We need the short members that run front to back in a welded steel trolley for a laboratory cabinet; trolley and cabinet weigh 188 kg together. Each fits between two parallel members, legs or long rails, of 40 mm square steel box; their facing sides are 660 mm apart. Between long rails, its top must lie flush with theirs. Four of the eight carry an upright cabinet wall, 10 mm thick, along their whole length. Take 650 N spread along one rail as the worst case: a third of that weight, with some of the contents. Both ends will be closed off by the joints. The trolley lives in a laboratory and is wiped with detergent or dilute bleach. We build 100 trolleys a year, so 800 rails.

The rail has to carry 650 N over 660 mm and finish flush with 40 mm neighbours. I use the same section as theirs: 40 x 40 mm mild steel box with a 2 mm wall, sawn square to 660 mm and welded in.

Bending is 650 x 660 / 8 = 53,600 N·mm. With a section modulus of about 3,300 mm³ at the vent hole that gives 16 MPa, and the rail sags under 0.2 mm, so the wall on it stays supported. Strength would allow a smaller tube, but its top or its underside would then step beside the long rails.

Welding shuts both ends, and the hot air inside would blow through the last of the weld. A 4 mm vent through one wall at mid-length lets it out. Turned downward, it also stays out of the way of wiping. Powder coat after welding protects rail and joints together.

The model, in FreeCAD:

```python
"""Cross rail. Its length, front to back in the trolley, lies along z here; -Y is its underside, so BACK points to its top."""

import FreeCAD as App
import Part
from FreeCAD import Vector

TROLLEY_D = 740
TUBE, TUBE_WALL, TUBE_R = 40, 2, 4
CROSS_L = TROLLEY_D - 2 * TUBE
BACK = Vector(0, 1, 0)


def rounded_bar(size, radius, length):
    """A square bar along z, centred on the origin, with its long edges rounded."""
    bar = Part.makeBox(size, size, length, Vector(-size / 2, -size / 2, -length / 2))
    long_edges = [e for e in bar.Edges if abs(e.BoundBox.ZLength - length) < 0.01]
    return bar.makeFillet(radius, long_edges)


length = CROSS_L

outside = rounded_bar(TUBE, TUBE_R, length)
inside = rounded_bar(TUBE - 2 * TUBE_WALL, TUBE_R - TUBE_WALL, length)
tube = outside.cut(inside)

vent = Part.makeCylinder(4 / 2, TUBE_WALL, Vector(0, -TUBE / 2, 0), BACK)  # weld vent

result = tube.cut(vent)
Part.show(result)
```
